- Closes the underside of a small gearmotor's case against hair and grit, and keeps the motor in while the drive is handled.
- Datum: chassis top face, midway between the case's two pegs; x outboard, z up.
- Pegs: 3.4 mm diameter, at y ±9, passing down into the chassis.
- Cover: its rim is at z 1, 14.8 wide, from x −11.6 to 13.4. Its end wall has a slot, 4.9 wide at the rim, narrowing to a 4.2 arch round the axis.
- Motor: axis at z 6, front face at x 12.1. The gearbox is 12 wide, 10 high and 9 long; the 15 mm behind it are round, 12 across, with flats 10 apart. A 4 mm bush stands 1.6 out of the front.
- Load: 19 N down through the inboard edge.
- No tools or glue at assembly.
- Yearly need: 100,000.

The space between chassis and cover sets a flat floor 1 mm thick. I mould it in ABS with the cover's outline, and two 5.4 mm ears reach out round the pegs.

The ear holes are 3.34 mm, 0.06 tighter than the pegs, so the tray stays on when pressed home. That seat is only 1 mm long; it holds during handling, and the cover's rim sets the tray square.

Two ribs, 1.5 mm thick and 2.4 high, are hollowed to the can's round sides and cradle it. The front one stands 0.1 mm behind the gearbox, whose square corners catch on it, so the motor can't slide back.

A tongue 3.8 mm high fills the slot under the bush. It narrows upward with the slot, has 0.06 mm on each side, and is hollowed at the top to clear the bush by 0.1 mm. The 19 N presses the floor flat on the chassis and doesn't bend it.

The model, in FreeCAD:

```python
"""Motor tray."""

import math
import FreeCAD as App
import Part
from FreeCAD import Vector

DRAFT = 0.7
LEAN = math.tan(math.radians(DRAFT))
SHUT_OFF = 4  # the lean of edges at which a mould's halves shut on each other
SHUT_LEAN = math.tan(math.radians(SHUT_OFF))
MOTOR_W, MOTOR_H, GEARBOX_L, CAN_L, CAP_L = 12, 10, 9, 13.6, 1.4
MOTOR_L = GEARBOX_L + CAN_L + CAP_L
MOTOR_X = 28.1
BUSH_D = 4
TRAY_T = 1
CASE_PLAY = 0.2
CASE_AXIS = TRAY_T + MOTOR_H / 2
CASE_X, CASE_SCREW_Y = 16, 9
CASE_FRONT = MOTOR_X - CASE_X
CASE_TAIL, CASE_END, CASE_W = CASE_FRONT - MOTOR_L + 0.3, CASE_FRONT + 1.3, 14.8
CASE_RIB = 1.5
CASE_LEAD_IN = 0.4
SPIGOT_D = 3.4
TRAY_EAR_D = 5.4
TRAY_GRIP = 0.06  # the tray's holes are this much tighter than the spigots, and the cover's rim sets it square
BUSH_SLOT, TONGUE_H, TONGUE_PLAY = BUSH_D + CASE_PLAY, 3.8, 0.12  # the tray's tongue shuts the slot under the bush
BUSH_MOUTH = BUSH_SLOT + 2 * (CASE_AXIS - TRAY_T) * SHUT_LEAN
CASE_RIBS_X = (CASE_TAIL + 2.2, CASE_FRONT - GEARBOX_L - CASE_RIB / 2 - CASE_PLAY / 2)


def case_ribs(root, height, width):
    """From the side: two ribs cradle the can, and the front one traps the gearbox against the end wall. Each tip has a lead-in."""
    foot, knee = CASE_RIB / 2, height - 2 * CASE_LEAD_IN
    outline = [(-foot, 0), (foot, 0), (foot - knee * LEAN, knee), (foot - 0.25, height), (0.25 - foot, height), (knee * LEAN - foot, knee), (-foot, 0)]
    ribs = []
    for x in CASE_RIBS_X:
        wire = Part.makePolygon([Vector(x + px, -width / 2, root + pz) for px, pz in outline])
        ribs.append(Part.Face(wire).extrude(Vector(0, width, 0)))
    return ribs


# pressed on the cover's spigots, it shuts the motor in, so that the drive is fitted and changed as one unit
tray = Part.makeBox(CASE_END - CASE_TAIL, CASE_W, TRAY_T, Vector(CASE_TAIL, -CASE_W / 2, 0))
ears = [Part.makeBox(TRAY_EAR_D, 2 * CASE_SCREW_Y, TRAY_T, Vector(-TRAY_EAR_D / 2, -CASE_SCREW_Y, 0))]
holes = []
for y in (-CASE_SCREW_Y, CASE_SCREW_Y):
    ears.append(Part.makeCylinder(TRAY_EAR_D / 2, TRAY_T, Vector(0, y, 0)))
    holes.append(Part.makeCylinder((SPIGOT_D - TRAY_GRIP) / 2, TRAY_T + 2, Vector(0, y, -1)))
tray = tray.multiFuse(ears).removeSplitter().cut(holes)

ribs = case_ribs(TRAY_T, 2.4, MOTOR_W + CASE_PLAY)

sections = []
for z in (0, TONGUE_H):
    x1 = CASE_END - z * LEAN
    x0 = x1 - (CASE_END - CASE_FRONT - CASE_PLAY - 2 * z * LEAN)
    y = (BUSH_MOUTH - TONGUE_PLAY) / 2 - z * SHUT_LEAN
    corners = [(x0, -y), (x1, -y), (x1, y), (x0, y), (x0, -y)]
    sections.append(Part.makePolygon([Vector(px, py, TRAY_T + z) for px, py in corners]))
tongue = Part.makeLoft(sections, True, True)

tray = tray.multiFuse(ribs + [tongue]).removeSplitter()

motor_l = MOTOR_L - GEARBOX_L + 1
motor = Part.makeCylinder((MOTOR_W + CASE_PLAY) / 2, motor_l, Vector(CASE_TAIL, 0, CASE_AXIS), Vector(1, 0, 0))
motor = motor.common(Part.makeBox(motor_l, 2 * MOTOR_W, MOTOR_H, Vector(CASE_TAIL, -MOTOR_W, CASE_AXIS - MOTOR_H / 2)))
bush = Part.makeCylinder(BUSH_SLOT / 2, 3, Vector(CASE_END - 1.5, 0, CASE_AXIS), Vector(1, 0, 0))
tray = tray.cut(motor).cut(bush).removeSplitter()

result = tray
Part.show(result)
```
